This part holds a reducer's wave generator on a Ø14 motor shaft, against a shoulder further down the shaft, by means of one M5 socket screw in the shaft's end. The generator's face stands 0.2 mm above the shaft's end, at the bottom of a Ø21 well that is at least 12 mm deep, and the shaft's thread is 12 mm deep. Each robot has two such joints, so 1,000 a year are needed; they turn at up to 4,700 rpm in grease, with the screw tightened to about 4 kN and a reversing thrust of about 130 N from the reducer.

A standard M5 washer is 10 mm across and would drop into the Ø14 bore, so this joint needs its own. At Ø20 the washer reaches 3 mm over the generator's face all round and still has 0.5 mm of room in the well.

It touches only the generator, never the shaft's end, so the whole screw force clamps. That also bends it. The head presses at a mean radius of 3.5 mm and the generator carries at about 8.25 mm: 4,000 × 4.75 / 2π = 3,020 N mm on a section of 7.25 × 3² / 6 = 10.9 mm³, or 278 MPa. C45 takes that at 3 mm thickness; at 2 mm the stress would be over 600 MPa.

Washer and screw head together fill 8 mm of the well. The 5.5 mm hole keeps the washer close to centre at speed. It is turned and parted from bar, faced, chamfered at the rim and blackened.

The model, in OpenSCAD:

```openscad
// Generator washer.

$fn = 96;

bore = 5.5;  // ISO 273 medium
LEAD_IN = 0.5;
GENERATOR_WASHER = 20;
GENERATOR_WASHER_HEIGHT = 3;

outside = GENERATOR_WASHER;
height = GENERATOR_WASHER_HEIGHT;
size = LEAD_IN;

module ring() {
    rotate_extrude()
        polygon([
            [bore / 2, 0],
            [outside / 2 - size, 0],
            [outside / 2, size],
            [outside / 2, height - size],
            [outside / 2 - size, height],
            [bore / 2, height]
        ]);
}

ring();
```
